A blanket covers the motor pod on the outer side of a yoke's upright, and the joint between the two must be closed at the front, so that no sun gets in. The upright's front face is 12 mm wide. The pod blanket's front panel starts at the face's outer edge, with its inside 1 mm ahead of the face, and reaches from 31 mm below the tilt axis to 25 mm above it. The part should come away with the pod blanket when the motor is serviced. It works in vacuum between -20 and 50 °C and carries only the light blanket. Two a year will be made.

I make this a flat strip of glass cloth with a tongue. The strip covers the upright's face, 12 mm wide, from 33 mm below the tilt axis to 27 mm above it. So it runs about 2 mm past the pod's front panel at each end.

The tongue reaches 10 mm further out and is sewn to the inside of the panel. The cloth is 1 mm thick, which is just the space behind the panel. The tongue is 50 mm high, from -28 to 22 mm, and stays some 3 mm inside the panel's ends, clear of the folds there. Over those 3 mm the strip and the panel only meet edge to edge, without a lap, and sun could get in between them. So I have the two edges whipped together with thread there, 3 mm at each end, when the tongue is sewn in. This closes the joint over the panel's whole height. The stitches hold only band and blanket, not the upright.

Hook-and-loop tape holds the strip to the upright, so band and blanket peel off together. The outline is cut by laser in one pass and needs no folding.

The part in FreeCAD (millimetres):

```python
"""Pod band. Its tongue is sewn inside the pod blanket. Above and below the tongue, the edges of band and blanket are whipped together for 3 mm.

It is drawn lying flat: x runs outward from the inner edge of the upright's front face, y up from the tilt axis, and z forward from that face.
"""

import FreeCAD as App
import Part
from FreeCAD import Vector

UPRIGHT_T = 12
CLOTH = 1
LAP_W = 10

outline = [(0, -33), (UPRIGHT_T, -33), (UPRIGHT_T, -28), (UPRIGHT_T + LAP_W, -28), (UPRIGHT_T + LAP_W, 22), (UPRIGHT_T, 22), (UPRIGHT_T, 27), (0, 27)]
t = CLOTH

points = [Vector(x, y, 0) for x, y in outline]
cloth = Part.Face(Part.makePolygon(points + points[:1])).extrude(Vector(0, 0, t))

result = cloth
Part.show(result)
```
